Design the valve disc that keeps a prosthetic knee from folding. Oil at 180 bar presses it shut from below; a pin opens it for the swing. Above 180 bar it must let oil through.

Datum: the seat's plane, z up.
- Seat: the edge of a 15 mm bore, in a 17 mm chamber below.
- A hollow 3 mm metering rod enters the centre from above, ends at z = −2 and guides the disc. The stem's top edge, at z = 4.6, half covers the rod's 0.6 mm port.
- A perforated stop plate has its top at z = −7. Opening travel is 2 mm.
- A light spring, 6.2 mm inside, stands on that plate and closes the disc.
- The relief plate, 5.2 mm inside and 10 mm outside, lies on top. A disc spring holds it with 127 N under a nut threaded M5 × 0.5, whose top is at z = 4.6.
- The opening pin's 2.4 mm foot stands 6.25 mm off the axis.
- Clean silicone oil. 800 a year.

The disc is 16 mm across, so it overlaps the seat by 0.5 mm all round and still leaves 0.5 mm at the chamber wall for oil.

The relief holes follow from the spring: 127 N at 18 MPa needs 7.1 mm², which four 1.5 mm holes give. They sit on a 7.6 mm circle under the relief plate, inside the ring where the pin's foot stands.

A 5 mm stem above carries the nut's thread. A 5.5 mm hub below centres the spring and ends at z = −5, so it meets the stop plate after 2 mm. The bore is 3.03 mm, close enough to guide the disc and limit leakage along the rod.

The disc is 2.5 mm thick. As a plain plate it sees about 1.24 × 18 × 7.5² / 2.5² = 200 MPa. The hub keeps the middle flat, which moves the bending to the hub's edge: about 1.58 × 18 × 7.5² / 2.5² = 256 MPa, before the four holes beside it are counted. Annealed stainless 303 yields at 190 to 240 MPa, so a disc of it would bend at full pressure and could let the knee fold. It is therefore turned from 17-4PH bar aged to H1025, which yields at 1000 MPa, 3.9 times the stress at the hub's edge; that margin has to cover the holes. This is still the part's tightest figure and needs a pressure test. Face and bore are cut in one chucking so that it seats square.

The part in FreeCAD (millimetres):

```python
"""Stance poppet. A flat valve that slides on the metering rod, with the relief valve's holes; it is drawn shut, with the seat's plane at z = 10.

Turned from 17-4PH bar aged to H1025: annealed 303 would yield at 180 bar.
"""

import FreeCAD as App
import Part
from FreeCAD import Vector

GRIP = 0.03
SEAT_Z = 10
CIRCLIP_Z = 1
CIRCLIP_T = 1
SPIDER_Z = CIRCLIP_Z + CIRCLIP_T
SPIDER_T = 1
POPPET_D, POPPET_T, POPPET_HUB, POPPET_NOSE, POPPET_STEM, POPPET_LIFT = 16, 2.5, 5.5, (8, 4.6), 5, 2
POPPET_TOP, POPPET_LOW = SEAT_Z + POPPET_NOSE[1], SPIDER_Z + SPIDER_T + POPPET_LIFT
VENT_HOLE = 1.5
VENT_HOLES = 7.6
PUSH_D = 3
UP = Vector(0, 0, 1)
QUARTERS = (0, 90, 180, 270)


def round_bar(d, z0, z1):
    return Part.makeCylinder(d / 2, z1 - z0, Vector(0, 0, z0))


def vent_holes():
    hole = Part.makeCylinder(VENT_HOLE / 2, POPPET_T, Vector(VENT_HOLES / 2, 0, SEAT_Z - POPPET_T))
    return [hole.rotated(Vector(0, 0, 0), UP, turn) for turn in QUARTERS]


poppet = round_bar(POPPET_HUB, POPPET_LOW, SEAT_Z)
poppet = poppet.fuse(round_bar(POPPET_D, SEAT_Z - POPPET_T, SEAT_Z))
poppet = poppet.fuse(round_bar(POPPET_STEM, SEAT_Z, POPPET_TOP)).removeSplitter()
poppet = poppet.cut(round_bar(PUSH_D + GRIP, POPPET_LOW, POPPET_TOP))
for hole in vent_holes():
    poppet = poppet.cut(hole)

result = poppet.removeSplitter()
Part.show(result)
```
